This is the outer cap of a pan-tilt camera on a robot, about 1.5 m above the floor, where people can touch it. The datum is the point where pan axis (vertical) and tilt axis (sideways) cross; angles are from the lens's forward direction.

- Inside, a ball of 37 mm radius, cut to 40 mm wide, tilts about the sideways axis. Its 18 mm lens window must see out from 15 degrees down to 90 up. To find its zero, the ball tilts on to a stop at 19 down. Its back is open from 128 to 249 degrees, counted from the lens up and over.
- Fixed cheeks and screw heads reach 29.7 mm to each side.
- The cap fits over a round rim of 37.8 mm radius, from 43.5 to 41 mm below the datum. Pilot holes for 2.2 mm screws are at 150 and 210 degrees, 38 mm below it.
- It goes on from above, last of all.

Keep fingers off the moving ball's edges. The cap is painted and used indoors. 200 a year.

A thin dome with a slot, flats and a raised lip would need a costly mould with moving cores. At 200 small pieces a year I print it in PA12 powder and paint it.

The shell is 2 mm thick: a 40 mm radius dome on a cylinder, open below. Its 38 mm inside leaves 1 mm round the ball and 0.2 mm on the rim. Round flats make it 71 mm across the sides, and 3.8 mm remains to the screw heads.

The slot is 36 mm wide. It starts 21 mm below the datum in front and runs over the top to 11 mm behind the pan axis. At 15 degrees down the straight view past the lens window's lower edge leaves the wall 20 mm below the datum, so a slot from 19 mm would cover 1 mm of it. At 90 up the rear end leaves 2 mm to the window. The ball, 40 mm wide, is wider than the slot, so its side edges stay hidden from fingers. The upper edge of its open back stands 14.5 mm behind the pan axis at 15 down and 12 mm at the stop: a slot as far back as 18 mm would bare it, and this one ends 1 mm short of it.

The lower edge of the open back is beyond the cap's help: at 90 up it stands 13 mm below the datum in front, where the slot must be open for the view at 15 down. I ask the ball's designer for a tongue that carries this edge on by 15 degrees, to 21.7 mm below the datum and so behind the slot's foot. It must be 32 mm wide, as the slot is 31 mm wide where the edge meets its sides, and its notches for the camera's leads at most 6 mm wide, to keep fingertips out. Without the tongue fingers can reach that edge, so the cap needs a ball that has it. A 2.5 mm wide lip borders the slot over the crown. Two 2.4 mm holes at the rear take the screws.

CAD program (FreeCAD, mm):

```python
"""Camera cover."""

import math

import FreeCAD as App
import Part
from FreeCAD import Vector


def polar(r, angle, z=0):
    return Vector(r * math.cos(math.radians(angle)), r * math.sin(math.radians(angle)), z)


CAMERA_Z = 1524
HEAD_R = 40
HEAD_CHEEK, HEAD_LIP = (27, 2), (2.5, 38.5, 5)  # the round foot of each flat: radius, centre; the lip over the slot: width, radius, centre
HEAD_Z = 1481
HEAD_WALL = 2
HEAD_FLAT = 35.5
HEAD_SLOT = 36
SLOT_FOOT, SLOT_END = -21, -11  # below the view at 15 degrees down; short of the ball's upper edge at its stop
SLOT_TURN = SLOT_END + HEAD_SLOT / 2  # the middle of its round rear end
COVER_SCREWS = (150, 210)
COVER_SCREW_H = 1486
CLEAR = {2: 2.4, 2.5: 2.9, 3: 3.4, 4: 4.5, 5: 5.5, 6: 6.6}  # ISO 273 clearance holes


def slot(width, length, height):
    """A slot along +x, open-ended, with its round end about the origin, extruded up from z = 0."""
    r = width / 2
    end = Part.Arc(Vector(0, r, 0), Vector(-r, 0, 0), Vector(0, -r, 0)).toShape()
    sides = Part.makePolygon([Vector(0, -r, 0), Vector(length, -r, 0), Vector(length, r, 0), Vector(0, r, 0)])
    return Part.Face(Part.Wire([end] + sides.Edges)).extrude(Vector(0, 0, height))


def dome(r, flat, foot):
    cap = Part.makeSphere(r, Vector(0, 0, 0), Vector(0, 0, 1), 0, 90, 360)
    part = cap.fuse(Part.makeCylinder(r, -foot, Vector(0, 0, foot))).removeSplitter()
    cheek = HEAD_CHEEK[0] + HEAD_R - r
    for side in (-1, 1):
        part = part.cut(Part.makeCone(cheek, cheek + 8, 10, Vector(0, side * flat, HEAD_CHEEK[1]), Vector(0, side, 0)))
    return part


foot, (width, r, rise) = HEAD_Z - CAMERA_Z - 0.5, HEAD_LIP

# The sphere's seam and poles lie outside the lip
ball = Part.makeSphere(r)
ball.Placement = App.Placement(
    Vector(0, 0, rise),
    App.Rotation(Vector(1, 0, 0), 90) * App.Rotation(Vector(0, 1, 0), 180),
)
lip = ball.common(slot(HEAD_SLOT + 2 * width, 50, 50).translated(Vector(SLOT_TURN, 0, 0)))

part = dome(HEAD_R, HEAD_FLAT, foot).fuse(lip)
part = part.cut(dome(HEAD_R - HEAD_WALL, HEAD_FLAT - HEAD_WALL, foot - 1))

# The slot, over the top and down the front
part = part.cut(slot(HEAD_SLOT, 50, 50).translated(Vector(SLOT_TURN, 0, 0)))
front = slot(HEAD_SLOT, 50, 50 - SLOT_TURN)
front.Placement = App.Placement(
    Vector(SLOT_TURN, 0, SLOT_FOOT + HEAD_SLOT / 2),
    App.Rotation(Vector(1, 0, 1), 180),  # runs up, extruded forward
)
part = part.cut(front)

for angle in COVER_SCREWS:
    part = part.cut(Part.makeCylinder(CLEAR[2] / 2, 9, polar(36, angle, COVER_SCREW_H - CAMERA_Z), polar(1, angle)))

result = part.removeSplitter()
Part.show(result)
```
